A drone's polyethylene fuel tank, 164 mm wide, sits close behind and below a hot silencer and has to be shielded from it. From the tank's top front edge, the silencer's axis runs crosswise 7 mm ahead and 49 mm up; it is 62 mm in diameter and runs on past both sides of the tank. The filler's axis is 96 mm behind that edge, and its cap is 68 mm across and 39 mm high; it must still unscrew by hand, and fuel spilt there must not reach the silencer. Two M4 bosses stand 2 mm out of the tank's front, 64 mm below the top and 40 mm either side of the middle. One hundred a year.

Heat comes at the tank's front and top, and spilt fuel could go the other way. One bent sheet can stand in all three paths. I laser-cut it from 1.5 mm aluminium and leave it bright, because bare metal reflects heat better than an anodised face.

Two bends make a Z. The front wall hangs 76 mm below the tank's top, past the bosses, which hold it 2 mm off the plastic. The roof stands about 6 mm above the tank and still clears the silencer by some 10 mm. Air can pass through both gaps.

At the back of the 48 mm roof the sheet turns up to 52 mm, higher than the cap. This screen stands 16 mm ahead of the cap, which leaves room for fingertips. It keeps its height over the full 164 mm: a screen 100 mm wide would cover the cap, but a splash could pass it through 32 mm on each side and reach the silencer. A trickle runs under the roof and down the tank's front, below the silencer. Not every splash is stopped: the silencer reaches 80 mm above the tank, and fuel can still go over the screen or round its ends, so the tank may be filled only with the engine stopped and the silencer cold. The tank's temperature is still to be measured.

The part in CadQuery (millimetres):

```python
"""Heat shield. Bright sheet that stands off the fuel tank's front and top, and rises between the silencer and the filler.
y runs up from the tank's top, z forward from the faces of its bosses, 2 mm ahead of the tank's front."""

import cadquery as cq

CLEAR = {3: 3.4, 4: 4.5, 5: 5.5, 6: 6.6}
BEND_R = 3
SHIELD_W, SHIELD_T, SHIELD_DROP, SHIELD_GAP, SHIELD_SCREWS = 164, 1.5, 76, 7, (40, 64)  # from the tank's top
SHIELD_ROOF, SHIELD_SCREEN = 48, 52  # depth over the tank; height of the screen before the filler, which is as wide as the shield
SIDES = (1, -1)

# faces of the roof, under and over its middle line
under, over = SHIELD_GAP - SHIELD_T / 2, SHIELD_GAP + SHIELD_T / 2

# outline of the sheet, as (height over the tank's top, distance from its bosses)
outline = [
    (-SHIELD_DROP, 0),
    (under, 0),
    (under, -SHIELD_ROOF),
    (SHIELD_SCREEN, -SHIELD_ROOF),
    (SHIELD_SCREEN, SHIELD_T - SHIELD_ROOF),
    (over, SHIELD_T - SHIELD_ROOF),
    (over, SHIELD_T),
    (-SHIELD_DROP, SHIELD_T),
]

# corners inside and outside the two bends
inside = cq.selectors.NearestToPointSelector((0, under, 0)) + cq.selectors.NearestToPointSelector(
    (0, over, SHIELD_T - SHIELD_ROOF)
)
outside = cq.selectors.NearestToPointSelector((0, over, SHIELD_T)) + cq.selectors.NearestToPointSelector(
    (0, under, -SHIELD_ROOF)
)

SHIELD_HOLES = [(s * SHIELD_SCREWS[0], -SHIELD_SCREWS[1]) for s in SIDES]

shield = (
    cq.Workplane("YZ")
    .polyline(outline)
    .close()
    .extrude(SHIELD_W / 2, both=True)
    .edges(inside)
    .fillet(BEND_R)
    .edges(outside)
    .fillet(BEND_R + SHIELD_T)
    .cut(cq.Workplane("XY").pushPoints(SHIELD_HOLES).circle(CLEAR[4] / 2).extrude(SHIELD_T))
)

result = shield
```
